The last gear and the output shaft of a 6.9 N·m servo turn as one, 105° each way, in two 8 × 16 × 4 mm bearings: from the lower one's underside, that one spans z = 0 to 4 mm on a fixed post and the other z = 12.1 to 16.1 mm in a cover that ends at 17.7 mm. A pinion (module 0.5, 20 teeth, 20°, shift +0.4) drives it at 17.75 mm centres with teeth from z = 2.7 to 8.9 mm, and above them on the same axis turns a wheel of 26.1 mm. Arms with a 15-tooth V spline, 7.6 mm across, and an M3 screw fit on top up to z = 23.3 mm and pull sideways with 276 N, a sensor blade 1.6 × 4 mm reaches up to z = 6.7 mm and must follow without play, and a stop pin with a 3.01 × 3.4 mm shank stands 9.6 mm off the axis and takes 719 N; 20,000 a year.

One piece of 16MnCr5 avoids a joint under 6.9 N·m. A forged blank saves turning a 26 mm bar down to an 8 mm shaft.

The wheel has 51 teeth, 5.5 mm wide and case-hardened. A hub below it takes the lower bearing's outer ring, so the post can pass inside. The shaft's 7.99 mm journal slides in the upper bearing. The collar between is only 8.8 mm across, because the wheel overhead passes 0.3 mm from it.

The spline and its M3 thread stay soft and tough. At the 6.7 mm root, with the thread inside, torsion is 6,900 × 3.35 / 190 ≈ 122 MPa. The flutes are milled with rounded roots of 0.5 mm and run out into the journal.

The sensor's slot is 1.57 mm wide with a lead-in, so it grips the 1.6 mm blade. The stop pin's hole is 3 mm wide and 3.6 mm deep, which leaves 0.6 mm over the bearing's pocket.

CAD program (build123d, mm):

```python
"""Output gear."""

import math
from collections import namedtuple
from build123d import *

LEAD_IN = 0.3
Teeth = namedtuple("Teeth", "module count shift backlash angle", defaults=(0.025, 20))  # each tooth is thinned by its backlash
LARGE_WHEEL = Teeth(0.5, 51, -0.4)
OUTPUT_WHEEL = LARGE_WHEEL
TOOTH_BREAK = 0.15
END_PLAY, GEAR_GAP = 0.1, 0.7  # at each thrust face, and between wheels that overlap; end play takes 0.4 of that gap at most
PIN_CHAMFER = 0.2
FIRST_Z, FIRST_FACE, SECOND_FACE, OUTPUT_FACE, THIRD_FACE = 37.1, 1.5, 2, 5.5, 2.8  # the wheels, from the lowest up
SECOND_Z = FIRST_Z + FIRST_FACE + GEAR_GAP
OUTPUT_Z = SECOND_Z + SECOND_FACE + GEAR_GAP
THIRD_WHEEL_Z = OUTPUT_Z + OUTPUT_FACE + GEAR_GAP
GEARS_TOP_Z = THIRD_WHEEL_Z + THIRD_FACE
BUSH_FLANGE_H = 0.3
UPPER_BUSH_Z = GEARS_TOP_Z + END_PLAY
SPLINE_TEETH, SPLINE_D, SPLINE_ROOT_D, SPLINE_TOP_Z, SPLINE_CHAMFER = 15, 7.6, 6.7, 62.6, 0.4
FLUTE_ANGLE, FIRST_FLUTE, FLUTE_END_Z, RUN_OUT_ANGLE, JOURNAL_TOP_Z = 110, 90, 57.6, 30, 57  # straight flanks; the flutes run out into the journal
FLUTE_ROOT_R = 0.5  # the roots are rounded by a ball mill, for want of a serration hob
ARM_THREAD, ARM_PITCH, ARM_SINK_D = 3, 0.5, 3.8
ARM_THREAD_DEPTH, ARM_HOLE_DEPTH = 7, 9
HUB_Z, HUB_D, COLLAR_D, COLLAR_R = SECOND_Z, 19, 8.8, 0.5  # the hub under the wheel takes the lower bearing
BEARING_BORE = 8
BEARING_D = 16
BEARING_H = 4
RING_D = 13.5
UPPER_BEARING_Z = UPPER_BUSH_Z + BUSH_FLANGE_H
RING_RELIEF = 0.3
OUTPUT_END_PLAY = 0.2
COLLAR_Z = UPPER_BEARING_Z - OUTPUT_END_PLAY
POCKET_D = BEARING_D - 0.01
JOURNAL_D = BEARING_BORE - 0.01
SOCKET_L, SOCKET_DEPTH, SOCKET_GRIP = 5.6, 2.8, 0.03  # the socket is narrower than the sensor's blade by its grip
STOP_R = 9.6
STOP_BORE = 3
STOP_HOLE_DEPTH = 3.6
STOP_Z = OUTPUT_Z + OUTPUT_FACE
BLADE_T = 1.6
SOCKET_W = BLADE_T - SOCKET_GRIP


def levels(origin_z):
    """Sketch planes by their height in the product, for a piece whose origin lies at origin_z."""
    return lambda z: Plane.XY.offset(z - origin_z)


def tip_d(teeth):
    return teeth.module * (teeth.count + 2 + 2 * teeth.shift)


def root_d(teeth):
    return teeth.module * (teeth.count - 2.5 + 2 * teeth.shift)


def polar(radius, angle):
    return radius * math.cos(angle), radius * math.sin(angle)


def half_tooth(teeth, radius):
    """Half the angle that an involute tooth spans at a radius."""
    pressure, pitch_r = math.radians(teeth.angle), teeth.module * teeth.count / 2
    thickness = teeth.module * (math.pi / 2 + 2 * teeth.shift * math.tan(pressure)) - teeth.backlash
    local = math.acos(min(1, pitch_r * math.cos(pressure) / radius))
    return thickness / (2 * pitch_r) + math.tan(pressure) - pressure - math.tan(local) + local


def toothed(teeth, outside_d=None, inside_d=None):
    """Outline of involute teeth with round roots, one tooth on +X."""
    tip, root = (outside_d or tip_d(teeth)) / 2, (inside_d or root_d(teeth)) / 2
    foot, pitch = root + 0.2 * teeth.module, 2 * math.pi / teeth.count
    flank = [(r, half_tooth(teeth, r)) for r in (foot, (foot + tip) / 2, tip)]
    rising, falling = [polar(r, -half) for r, half in flank], [polar(r, half) for r, half in reversed(flank)]
    with BuildLine(mode=Mode.PRIVATE) as tooth:
        ThreePointArc(*rising)
        ThreePointArc(rising[-1], (tip, 0), falling[0])
        ThreePointArc(*falling)
        ThreePointArc(falling[-1], polar(root, pitch / 2), polar(foot, pitch - flank[0][1]))
    return Face(Wire([edge.rotate(Axis.Z, 360 * k / teeth.count) for k in range(teeth.count) for edge in tooth.edges()]))


def half_section(corners):
    """A turned piece's half section in XZ, from (diameter, height) corners."""
    with BuildSketch(Plane.XZ, mode=Mode.PRIVATE) as section:
        with BuildLine():
            Polyline(*[(d / 2, z) for d, z in corners], close=True)
        make_face()
    return section.sketch


def rim(teeth, face):
    """Corners of a gear blank's rim, with both edges broken."""
    tip = tip_d(teeth)
    return [(tip - 2 * TOOTH_BREAK, 0), (tip, TOOTH_BREAK), (tip, face - TOOTH_BREAK), (tip - 2 * TOOTH_BREAK, face)]


def flute():
    """One V flute of the spline, toward +X, with its origin at the height where it starts to run out."""
    half, side = math.radians(FLUTE_ANGLE / 2), SPLINE_D / 4
    point = SPLINE_ROOT_D / 2 + FLUTE_ROOT_R * (1 - 1 / math.sin(half))
    with BuildPart(mode=Mode.PRIVATE) as groove:
        with BuildSketch() as section:
            with Locations((point, 0)):
                Polygon((0, 0), polar(side, -half), polar(side, half), align=None)
            fillet(section.vertices().sort_by(Axis.X)[0], FLUTE_ROOT_R)
        extrude(amount=SPLINE_TOP_Z - FLUTE_END_Z)
        extrude(section.sketch, side, dir=(math.tan(math.radians(RUN_OUT_ANGLE)), 0, -1))
    return groove.part


at = levels(HUB_Z)
wheel, face, collar, journal, top = (z - HUB_Z for z in (OUTPUT_Z, STOP_Z, COLLAR_Z, JOURNAL_TOP_Z, SPLINE_TOP_Z))
step, relief = (JOURNAL_D - SPLINE_D) / 2, BEARING_H + RING_RELIEF
with BuildPart() as output:
    # Hub with the lower bearing's pocket, wheel, collar, journal and spline blank
    revolve(half_section([(0, relief), (RING_D, relief), (RING_D, BEARING_H), (POCKET_D, BEARING_H), (POCKET_D, LEAD_IN), (POCKET_D + 2 * LEAD_IN, 0),
                          (HUB_D - 2 * LEAD_IN, 0), (HUB_D, LEAD_IN), (HUB_D, wheel), *[(d, wheel + z) for d, z in rim(OUTPUT_WHEEL, OUTPUT_FACE)],
                          (COLLAR_D, face), (COLLAR_D, collar), (JOURNAL_D, collar), (JOURNAL_D, journal - step), (SPLINE_D, journal),
                          (SPLINE_D, top - SPLINE_CHAMFER), (SPLINE_D - 2 * SPLINE_CHAMFER, top), (0, top)]), Axis.Z)
    circles = output.edges().filter_by(GeomType.CIRCLE)
    fillet([circles.filter_by_position(Axis.Z, z - 0.01, z + 0.01).sort_by(SortBy.RADIUS)[0] for z in (wheel, face)], COLLAR_R)
    # Gear teeth
    with BuildSketch(at(OUTPUT_Z)):
        Circle(tip_d(OUTPUT_WHEEL))
        add(toothed(OUTPUT_WHEEL, tip_d(OUTPUT_WHEEL) + TOOTH_BREAK / 2), mode=Mode.SUBTRACT)
    extrude(amount=OUTPUT_FACE, mode=Mode.SUBTRACT)
    # V flutes of the spline
    with Locations(at(FLUTE_END_Z)), PolarLocations(0, SPLINE_TEETH, FIRST_FLUTE):
        add(flute(), mode=Mode.SUBTRACT)
    # Centre thread for the arm's screw
    with Locations(at(SPLINE_TOP_Z)):
        CounterSinkHole(ARM_THREAD / 2, ARM_SINK_D / 2, ARM_THREAD_DEPTH, 90)
        Hole((ARM_THREAD - ARM_PITCH) / 2, ARM_HOLE_DEPTH)
    # Sensor socket with its lead-in, and stop pin hole
    with BuildSketch(Plane.XY.offset(relief)):
        SlotOverall(SOCKET_L, SOCKET_W)
    extrude(amount=SOCKET_DEPTH, mode=Mode.SUBTRACT)
    with BuildSketch(Plane.XY.offset(relief)):
        SlotOverall(SOCKET_L + 2 * LEAD_IN, SOCKET_W + 2 * LEAD_IN)
    extrude(amount=LEAD_IN, taper=45, mode=Mode.SUBTRACT)
    with Locations((STOP_R, 0, face)):
        CounterSinkHole(STOP_BORE / 2, STOP_BORE / 2 + PIN_CHAMFER, STOP_HOLE_DEPTH, 90)

result = output.part
```
